- Holds condenser and lamp on one axis under a scanning microscope's stage, and lets them be centred together by ±1 mm.
- Datum: top face of the cast base, on the optical axis.
- Base: 46 mm bore through a 14 mm deck, open below; three M3 threads on a 54 mm circle, for cap screws with wide washers, 9 mm across and 0.8 thick.
- A centring ring of 68 mm bore stands round it on the base; its adjusters press inward 5 mm above the datum, with up to 20 N.
- Condenser: M32x0.75 thread 24 long, its lower end normally 8 below the datum, focused by ±3 mm and locked by a ring 4 high.
- Lamp: enters from below on a 33.9 mm spigot 10 long, its shoulder 60 below the datum; it gives off 2 W.
- A table moves 16 mm above the datum.
- Stray light spoils the image.
- 200 a year.

Lamp and condenser must share an axis, so I turn both seats in one piece of 6061: a tube with a flange, anodised black inside and out.

The tube is 44 mm in a 46 mm bore, which gives the 1 mm of float all round. It reaches 60 mm down, through the base to the lamp's shoulder. A 34 mm bore takes the lamp's spigot and leaves a 5 mm wall, enough for one M3 set screw 5 mm from the end.

The flange is 64 mm across and 8 mm high. It lies on the base, leaves 2 mm to the ring, and offers the adjusters a rim at their 5 mm height. Its three holes are 5.4 mm, an M3 clearance plus 2 mm, so the screws allow the full shift before they lock it. Their 5.5 mm heads would find no hold on such holes, so each screw needs its 9 mm washer, which still covers the hole at full shift.

The condenser's thread is 18 mm long and cut in the flange's chucking. Raised by 3 mm, the condenser still has 13 mm engaged. With the lock ring the top stands at 12 mm, clear of the table.

The part in FreeCAD (millimetres):

```python
"""Condenser mount. z = 0 is its lower end, 60 below the top face of the base."""

import math
import FreeCAD as App
import Part
from FreeCAD import Vector

PX = Vector(1, 0, 0)
PZ = Vector(0, 0, 1)


def polar(radius, degrees):
    return (radius * math.cos(math.radians(degrees)), radius * math.sin(math.radians(degrees)))


def circle_of(count, diameter, start=0):
    return [polar(diameter / 2, start + 360 * k / count) for k in range(count)]


def on_z(points, z):
    return [Vector(x, y, z) for x, y in points]


CLEAR = {2.5: 2.9, 3: 3.4, 4: 4.5, 5: 5.5, 6: 6.6, 8: 9}  # ISO 273 medium
LEAD_IN = 0.5
LAMP_BORE, LAMP_BOLTS, LAMP_FLOAT = 46, circle_of(3, 54, 90), 1  # lamp and condenser are centred as one, by so much each way
CONDENSER_THREAD = 32
LAMP_STEPS, LAMP_BORES = [(LAMP_BORE - 2 * LAMP_FLOAT, 60), (64, 8)], [(34, 50), (CONDENSER_THREAD, 18)]  # from the bottom up
SINK_SPIGOT = 10


def rods(points, way, diameter, length):
    """Cylinders that start at the points and run that way."""
    return [Part.makeCylinder(diameter / 2, length, p, way) for p in points]


def contour(steps, bore=False, edge=LEAD_IN):
    """(radius, z) along steps (diameter, length) from z = 0, with a lead-in on each outer corner."""
    out, z, way = [], 0, -1 if bore else 1
    for k, (diameter, length) in enumerate(steps):
        r = diameter / 2
        stands_out = lambda j: not 0 <= j < len(steps) or way * (diameter - steps[j][0]) > 2.5 * edge
        out += [(r - way * edge, z), (r, z + edge)] if stands_out(k - 1) else [(r, z)]
        z += length
        out += [(r, z - edge), (r - way * edge, z)] if stands_out(k + 1) else [(r, z)]
    return out


def turned(steps, bores, edge=LEAD_IN):
    """A round body along z."""
    outside = contour(steps, edge=edge)
    inside = contour(bores, True, edge)
    points = [Vector(r, 0, z) for r, z in outside + inside[::-1]]
    half = Part.Face(Part.makePolygon(points + points[:1]))
    return half.revolve(Vector(0, 0, 0), PZ, 360)


mount = turned(LAMP_STEPS, LAMP_BORES)
mount = mount.cut(rods(on_z(LAMP_BOLTS, LAMP_STEPS[0][1]), PZ, CLEAR[3] + 2 * LAMP_FLOAT, LAMP_STEPS[1][1]))
mount = mount.cut(rods([Vector(0, 0, SINK_SPIGOT / 2)], PX, 3, LAMP_STEPS[1][0]))

result = mount
Part.show(result)
```
